This wheel takes the last gearbox step of a sprinkler to its drive spindle and must let go when someone forces the head. Heights are from its underside. A 10-tooth pinion of module 0.5, profile shift +0.3, drives it at 8 mm centres; the pinion reaches 6.8 mm up and narrows upward by half a degree a side. The spindle has a 6 mm head from 0.7 to 2.1 mm, then a 4 mm journal up to 15.1 mm. A coil spring, 6 mm across, stands on the head and is 11.5 mm long as fitted, with 23 N. At 15.1 mm a collar 8.5 mm across is fixed to the spindle; its underside has a cross of grooves 0.7 mm deep with 45° flanks. The case's roof, between 7.1 and 8.9 mm, leaves a 9 mm hole. The step is 2.2:1, and slip is wanted at about 0.15 N m. It runs wet at about 2 rpm; 200,000 a year.

The step asks for 22 teeth, and 8 mm centres with a +0.3 pinion ask for a shift of -0.3. At slip the teeth carry 0.15 N m / 5.5 mm = 27 N, so I use the whole 6.8 mm of face. The teeth are drafted the opposite way to the pinion's, so the flanks lie parallel and the load spreads over the face. Acetal runs wet without grease and can be moulded to this shape in one piece.

The wheel is loose on the spindle. Its hub rises through the case to the collar and ends in a cross of ribs 0.7 mm high with 45° flanks. A pocket of 6.5 mm, open below, takes the spring, which presses the ribs up into the collar's grooves. Forced, the ribs ride out, push the wheel down and drop into the next grooves.

The pocket ends 13.6 mm up. The 1.5 mm roof above it takes the spring and runs on the journal in a 4.1 mm bore.

CAD program (FreeCAD, mm):

```python
"""Output gear. It is loose on the drive spindle; the spring in its hub presses its ribs up into the clutch collar."""

import FreeCAD as App
import Part
from FreeCAD import Vector
from math import acos, cos, degrees, pi, radians, sin, tan

DRAFT = 0.009  # half a degree, as a slope
GEAR_PLAY = 0.05  # running clearance a side in the gears' bearings
MODULE = 0.5
SHIFT = 0.3
OUTPUT = 22
OUTPUT_W = 6.8
CLUTCH_R = 4.45
CLUTCH_H = 15.1
CLUTCH_RISE = 0.7
CLUTCH_D = 6
CLUTCH_L = 11.5
CLUTCH_SEAT = 2.1
JOURNAL_D = 4


def polar(radius, angle):
    return Vector(radius * cos(radians(angle)), radius * sin(radians(angle)), 0)


def teeth(count, shift=0, tip=1, root=1.25):
    """A 20 degree involute gear with a tooth on +x; below the base circle its roots are fully round."""
    pitch, pressure = MODULE * count / 2, radians(20)
    base, inner, outer = pitch * cos(pressure), pitch + MODULE * (shift - root), pitch + MODULE * (shift + tip)
    start = max(base, inner)
    middle = (start + outer) / 2

    def flank(r):
        roll = acos(min(1, base / r))
        half = MODULE * (pi / 2 + 2 * shift * tan(pressure)) / (2 * pitch)
        return degrees(half + tan(pressure) - pressure - tan(roll) + roll)

    edges = []
    for i in range(count):
        a = 360 * i / count
        p1 = polar(start, a - flank(start))
        p2 = polar(outer, a - flank(outer))
        p3 = polar(outer, a + flank(outer))
        p4 = polar(start, a + flank(start))
        p5 = polar(start, a + 360 / count - flank(start))
        edges += [
            Part.Arc(p1, polar(middle, a - flank(middle)), p2).toShape(),
            Part.LineSegment(p2, p3).toShape(),
            Part.Arc(p3, polar(middle, a + flank(middle)), p4).toShape(),
            Part.Arc(p4, polar(inner, a + 180 / count), p5).toShape(),
        ]
    return Part.Wire(edges)


def clutch_ribs(z, reach):
    """A cross of ribs with 45 degree flanks."""
    half = 0.3 + CLUTCH_RISE
    section = Part.makePolygon([
        Vector(-half, -reach, z),
        Vector(half, -reach, z),
        Vector(0.3, -reach, z + CLUTCH_RISE),
        Vector(-0.3, -reach, z + CLUTCH_RISE),
        Vector(-half, -reach, z),
    ])
    rib = Part.Face(section).extrude(Vector(0, 2 * reach, 0))
    return rib.fuse(rib.rotated(Vector(0, 0, 0), Vector(0, 0, 1), 90))


bore, roof = CLUTCH_D / 2 + 0.25, CLUTCH_SEAT + CLUTCH_L

# The gear narrows downwards by its draft
profile = teeth(OUTPUT, -SHIFT, tip=1.1)
narrow = profile.makeOffset2D(-OUTPUT_W * DRAFT, join=2).Wires[0]
gear = Part.makeLoft([profile.translated(Vector(0, 0, OUTPUT_W)), narrow], True)

result = (
    gear
    .fuse(Part.makeCone(CLUTCH_R, CLUTCH_R - CLUTCH_H * DRAFT, CLUTCH_H))
    .fuse(clutch_ribs(CLUTCH_H, CLUTCH_R - 0.3))
    .cut(Part.makeCone(bore, bore - roof * DRAFT, roof))
    .cut(Part.makeCylinder(JOURNAL_D / 2 + GEAR_PLAY, CLUTCH_H + CLUTCH_RISE))
    .removeSplitter()
)
Part.show(result)
```
